- The roof of a quadcopter's electronics bay; 2,000 a year.
- Datum: frame centre, x right, y forward. It rests on four 5 mm standoffs at (±20.5, ±20), with M3 screws from above.
- Two camera plates, 1.5 mm thick, push tabs 7.2 mm long up into it at (±15.1, 27.8), turned 2 degrees inward toward the front.
- A camera bracket stands on it. Its two 1.5 mm cheeks have their inner faces 22.1 mm apart. Each has two hooks with shanks at y = 0 to 5 and 11.5 to 16.5, and toes 2.5 mm further forward.
- The hooks enter with the cheeks spread, slide 2.5 mm forward, then close inward. They must not slide back. Each pulls up with as much as 9 N.
- The tail takes an antenna socket (6.5 mm hole), the battery lead and cable ties.
- Bench sets come first, at low cost and not for flight; flying frames follow unchanged.

This part is a flat sheet with many openings, and routing cuts them all without tooling. It is 1.5 mm phenolic laminate for the low-cost bench set, and carbon-epoxy by the same program for flight.

Each hook gets a slot 8.9 x 1.7 mm as its way in. A notch 5.1 mm long and 0.5 mm deep lies in the slot's inner wall. When the cheeks close, the shanks enter the notches, whose ends stop them from sliding back. About 1.5 mm of deck remains outside these slots.

The camera plates' slots have 0.1 mm of play and lead-ins on the underside, where the tabs enter. The screw holes have theirs on top, so the deck is turned over once. The narrow slots need a 1 mm cutter.

The tail carries the antenna hole, a 13.5 x 6 mm slot for the lead and four tie slots. A large middle opening and a nose window save weight.

CAD program (build123d, mm):

```python
"""Deck. Roof of the electronics bay: traps the camera plates and carries the bracket and the antenna."""

import math
from build123d import *

POST_X, POST_Y = 20.5, 20  # upright standoffs
BOLT_HOLE = 3.2  # M3 clearance
LEAD_IN = 0.3  # on tabs, tab slots, bolt holes and thread mouths
THIN_T = 1.5  # deck, camera plates, cheeks, bracket plate
TAB_PLAY = 0.1  # of a tab in its slot, along and across
SQUEEZE = 0.1  # by which shoulders exceed the gap that the screws close on them
CROSS_L = 22
CAMERA_W = 28  # standard 28 x 28 flight camera
CAMERA_SLOT_Y = 27.8
CAMERA_CROSS_L, CAMERA_CROSS_W, CAMERA_CROSS_SKEW = 3.4, 1.2, 20  # short slot across the deck's slot
CAMERA_CROSS_INSET = 0.3  # keeps its outer end clear of the deck's edge
CAMERA_TOE = 2  # the plates close toward the nose
CAMERA_FRONT_LOW, CAMERA_FRONT_TOP = 7.5, 9.5
CAMERA_TAB = 3.6  # half the length of the upper tab
CAMERA_GUARD = [(CAMERA_FRONT_LOW, 11, 4), (11, 16.5, 3), (CAMERA_FRONT_TOP, 21, 6)]  # bulge of a camera plate's front edge: x forward from its slot's middle, y up, radius
CAMERA_SLOT_X = CAMERA_W / 2 + THIN_T / 2 + CAMERA_GUARD[1][0] * math.sin(math.radians(CAMERA_TOE))
DECK_SHOULDER = (18.5, 26.3, 6)  # full enough to leave a wall of 1.5 beside the camera plate's slot, the least that routs without chipping
DECK_SIDE = [(10.4, -43.3, 5), (10.4, -36.2, 1), (9.6, -35.1, 0.8), (13.2, -26, 9), (26.9, -22.2, 4), (14.8, -7.6, 5),
             (14.8, 9, 5), (26.3, 20.2, 3.7), DECK_SHOULDER, (16.9, 33.6, 6), (10.8, 41.6, 1.8), (6, 32.6, 10)]
DECK_WINDOW = [(0, 18.5, 20), (10.5, 21.5, 1.5), (10.5, 30.5, 1.5), (0, 26.5, 16)]
DECK_OPENING_Y, DECK_OPENING_L, DECK_OPENING_W = 2.2, 22.5, 12.5
LEAD_SLOT_Y, LEAD_SLOT_L, LEAD_SLOT_W = -22, 13.5, 6
ANTENNA_Y, ANTENNA_HOLE = -36, 6.5  # SMA bulkhead socket
TIE_SLOTS, TIE_SLOT_L, TIE_SLOT_W = [(10, -24), (6, ANTENNA_Y)], 4.5, 2.2
DECK_SLOT_W = THIN_T + 2 * TAB_PLAY  # spare slots, and the hooks' way in
SPARE_SLOT_X, SPARE_SLOT_Y, SPARE_SLOT_L = 12, -13, 9.5
BRACKET_W = CROSS_L + SQUEEZE
CHEEK_REAR = 0
HOOK_PITCH = 11.5
HOOK_SHANK = 5
HOOK_REACH = 2.5
HOOK_NOTCH = 0.5
HOOK_RELIEF_R = 0.55
HOOKS = [CHEEK_REAR, CHEEK_REAR + HOOK_PITCH]  # rear faces of the shanks


def mirrored(side):
    """The corners of the other side, in the order that closes the outline."""
    return [(-x, y, r) for x, y, r in reversed(side) if x]


def outline(corners):
    """A face within straight edges and rounded corners."""
    with BuildSketch(mode=Mode.PRIVATE) as sketch:
        with BuildLine():
            FilletPolyline([c[:2] for c in corners], radius=[c[2] for c in corners], close=True)
        make_face()
    return sketch.sketch


def four(x, y):
    """Front right, front left, rear left, rear right."""
    return [(x, y), (-x, y), (-x, -y), (x, -y)]


def at_level(z, points):
    return [(x, y, z) for x, y in points]


POSTS = four(POST_X, POST_Y)
CAMERA_SLOTS = [Location((s * CAMERA_SLOT_X, CAMERA_SLOT_Y), 90 + s * CAMERA_TOE) for s in (1, -1)]


def corner_reach(play):
    """How far the square edge of a thin sheet goes into the round end of a slot that is wider by that play."""
    return math.sqrt((THIN_T + play) ** 2 - THIN_T**2) / 2


def tab_slot(length, play):
    """A round-ended slot in which a square tab has that play, along and across."""
    with BuildSketch(mode=Mode.PRIVATE) as slot:
        SlotCenterToCenter(length + play - 2 * corner_reach(play), THIN_T + play)
    return slot.sketch


def hook_slot():
    """The right side's slot for a hook whose shank starts at y = 0: the way in, and the notch in its inner wall."""
    seat, notch = BRACKET_W / 2, HOOK_SHANK + TAB_PLAY
    with BuildSketch(mode=Mode.PRIVATE) as slot:
        with Locations((seat + HOOK_NOTCH + DECK_SLOT_W / 2, (HOOK_SHANK - HOOK_REACH) / 2)):
            SlotCenterToCenter(HOOK_SHANK + HOOK_REACH - LEAD_IN, DECK_SLOT_W, rotation=90)
        with Locations((seat, HOOK_SHANK / 2)):
            Rectangle(HOOK_NOTCH + DECK_SLOT_W / 2, notch, align=(Align.MIN, Align.CENTER))
            with GridLocations(0, notch - 2 * HOOK_RELIEF_R, 1, 2):
                Circle(HOOK_RELIEF_R)
    return slot.sketch


def mouths(part, z, points):
    """The edges round the openings at these points, in the face at that height."""
    rims = min(part.faces().filter_by(Plane.XY), key=lambda face: abs(face.center().Z - z)).inner_wires()
    return [edge for point in points for edge in min(rims, key=lambda rim: (rim.bounding_box().center() - Vector(point)).length).edges()]


with BuildPart() as deck:
    with BuildSketch():
        add(outline(DECK_SIDE + mirrored(DECK_SIDE)))
        add(outline(DECK_WINDOW + mirrored(DECK_WINDOW)), mode=Mode.SUBTRACT)
        with Locations((0, DECK_OPENING_Y)):
            SlotOverall(DECK_OPENING_L, DECK_OPENING_W, rotation=90, mode=Mode.SUBTRACT)
        with Locations((0, LEAD_SLOT_Y)):
            SlotOverall(LEAD_SLOT_L, LEAD_SLOT_W, rotation=90, mode=Mode.SUBTRACT)
        with Locations(*[(s * x, y) for x, y in TIE_SLOTS for s in (1, -1)]):
            SlotOverall(TIE_SLOT_L, TIE_SLOT_W, rotation=90, mode=Mode.SUBTRACT)
        with Locations(*[(s * SPARE_SLOT_X, SPARE_SLOT_Y) for s in (1, -1)]):
            SlotOverall(SPARE_SLOT_L, DECK_SLOT_W, rotation=90, mode=Mode.SUBTRACT)
        right = hook_slot()
        left = right.mirror(Plane.YZ)
        with Locations(*[(0, y) for y in HOOKS]):
            add([right, left], mode=Mode.SUBTRACT)
        slot = tab_slot(2 * CAMERA_TAB, TAB_PLAY)
        with Locations(*CAMERA_SLOTS):
            add(slot, mode=Mode.SUBTRACT)
    extrude(amount=THIN_T)
    chamfer(mouths(deck, 0, [place.position for place in CAMERA_SLOTS]), LEAD_IN)
    with BuildSketch():
        with Locations(*[Location((s * (CAMERA_SLOT_X - CAMERA_CROSS_INSET), CAMERA_SLOT_Y), s * CAMERA_CROSS_SKEW) for s in (1, -1)]):
            SlotOverall(CAMERA_CROSS_L, CAMERA_CROSS_W)
    extrude(amount=THIN_T, mode=Mode.SUBTRACT)
    with Locations((0, ANTENNA_Y)):
        Hole(ANTENNA_HOLE / 2)
    with Locations(*at_level(THIN_T, POSTS)):
        CounterSinkHole(BOLT_HOLE / 2, BOLT_HOLE / 2 + LEAD_IN, counter_sink_angle=90)

result = deck.part
```
